Our toy racing buggy needs a rear wing, mostly for its looks: a span of at least 75 mm, with end plates. It stands on two struts. Datum: the struts' flat tops, on the car's centre line, level with their pegs; x runs rearward.

- Struts at y = ±19.3 mm, each with a peg 2.2 mm in diameter and 2.5 mm high at x = 0.
- At x = 4 mm a 2 x 6 tapping screw comes up through each strut and stands 4.0 mm above its top. The strut's head there is 5.8 mm across.
- The body ends 13 mm ahead of the pegs.

A child may push down with 20 N at mid-span while the car is held; a free car tips back at about 6 N. It stands in the sun in summer. 50,000 a year, if possible from a mould without slides.

With 20 N at the middle of a 38.6 mm span, the blade sees 20 x 38.6 / 4 = 193 N mm. A plain 1.2 mm sheet would be too weak, so two spars, 1 mm thick and 3 mm high, run under it from end to end. The flat blade and the spars together have a section modulus of about 8.3 mm³, which gives 23 MPa; ABS yields near 40.

The rear 5.5 mm of the blade bends up by 1.9 mm as a flap. End plates 1.8 mm thick make the span 81.6 mm. Their faces are drafted up and down from the middle of the blade, where the mould parts, so no slides are needed. The spars have 0.5° of draft on each side, because upright sides 3 mm deep would drag in the mould. That thins their lower edges to 0.95 mm, which the section modulus above allows for.

Two bosses come down 4.3 mm to the struts. Each has a 2.45 mm hole for the peg and a 1.6 mm pilot, 4.5 mm deep. The pilot ends 1 mm under the blade's upper face, so no screw shows.

The model, in CadQuery:

```python
"""Wing, in the car's frame: x runs rearward from the front axle, z up. The brief's datum lies at x = 198.2, z = 46.3."""

import math
import cadquery as cq

THIN_WALL = 1.2
DRAFT = 1
FINE_DRAFT = 0.5
MERGE = 0.5
RUN = 0.25
SCREW_L = 6
PILOT_D = 1.6
PEG_D = 2.2
CASE_RAIL_Y = 19.3
STRUT_TOP = 46.3
STRUT_BOSS_D = 5.8
WING_PEG_X, WING_SCREW_X, WING_SCREW_Z = 198.2, 202.2, 44.3
WING_Y, WING_LOW, WING_NOSE_X, WING_LEAD_X, WING_STEP_Y, WING_CREASE_X, WING_TAIL_X, WING_FLAP_RISE = 39, 50.6, 192, 195.2, 16, 206, 211.5, 1.9
FIN, FIN_T, FIN_R = [(192.4, 53.4), (215.2, 55.2), (215.2, 51), (207.5, 45), (201.5, 45.4), (192.4, 48.8)], 1.8, 1.5
WING_BOSS_W, FLAP_SHIFT = 4.6, 0.3
SPAR_X, SPAR_T, SPAR_H = (199.8, 205.4), 1, 3


def tan(degrees):
    return math.tan(math.radians(degrees))


def level(z):
    return cq.Workplane("XY", origin=(0, 0, z))


def paired(x, y):
    return [(x, -y), (x, y)]


top = WING_LOW + THIN_WALL
fin = cq.Workplane("XZ", origin=(0, WING_Y, 0)).polyline(FIN).close().extrude(-FIN_T).edges("|Y").fillet(FIN_R)
# Draft above and below the band where the mould parts
low, high = WING_LOW + THIN_WALL / 2, WING_LOW + THIN_WALL / 2 + WING_FLAP_RISE
reach = FIN[1][0] - WING_NOSE_X + MERGE
lean = reach * tan(DRAFT)
fin = fin.intersect(
    cq.Workplane("YZ", origin=(WING_NOSE_X, 0, 0))
    .polyline([(WING_Y, low), (WING_Y + lean, low - reach), (WING_Y + FIN_T - lean, low - reach), (WING_Y + FIN_T, low),
               (WING_Y + FIN_T, high), (WING_Y + FIN_T - lean, high + reach), (WING_Y + lean, high + reach), (WING_Y, high)])
    .close()
    .extrude(reach)
)

wing = (
    cq.Workplane("XZ")
    .polyline([(WING_NOSE_X, WING_LOW), (WING_CREASE_X + FLAP_SHIFT, WING_LOW), (WING_TAIL_X, WING_LOW + WING_FLAP_RISE), (WING_TAIL_X, top + WING_FLAP_RISE), (WING_CREASE_X, top), (WING_NOSE_X, top)])
    .close()
    .extrude(WING_Y + FIN_T / 2, both=True)
)
step = (
    level(WING_LOW)
    .polyline([(WING_NOSE_X, WING_STEP_Y), (WING_LEAD_X, WING_STEP_Y + WING_LEAD_X - WING_NOSE_X), (WING_LEAD_X, WING_Y + FIN_T), (WING_NOSE_X, WING_Y + FIN_T)])
    .close()
    .extrude(THIN_WALL)
)
wing = wing.cut(step).cut(step.mirror("XZ"))
wing = wing.union(fin).union(fin.mirror("XZ"))

# Spars, and the bosses for the struts' pegs and screws
spars = (
    level(WING_LOW)
    .pushPoints([(x, 0) for x in SPAR_X])
    .rect(SPAR_T, 2 * (WING_Y + MERGE))
    .extrude(-SPAR_H, taper=FINE_DRAFT)
)
peg_bosses = (
    level(WING_LOW)
    .pushPoints(paired((WING_PEG_X + WING_SCREW_X) / 2, CASE_RAIL_Y))
    .slot2D(WING_SCREW_X - WING_PEG_X + WING_BOSS_W, WING_BOSS_W)
    .extrude(STRUT_TOP - WING_LOW, taper=DRAFT)
)
screw_bosses = (
    level(WING_LOW)
    .pushPoints(paired(WING_SCREW_X, CASE_RAIL_Y))
    .circle(STRUT_BOSS_D / 2)
    .extrude(STRUT_TOP - WING_LOW, taper=DRAFT)
)
wing = wing.union(spars).union(peg_bosses.union(screw_bosses))
for x, diameter, depth in ((WING_PEG_X, PEG_D + RUN, WING_LOW - STRUT_TOP), (WING_SCREW_X, PILOT_D, WING_SCREW_Z + SCREW_L + MERGE - STRUT_TOP)):
    wing = wing.cut(
        level(STRUT_TOP)
        .pushPoints(paired(x, CASE_RAIL_Y))
        .circle(diameter / 2)
        .extrude(depth, taper=FINE_DRAFT)
    )

result = wing
```
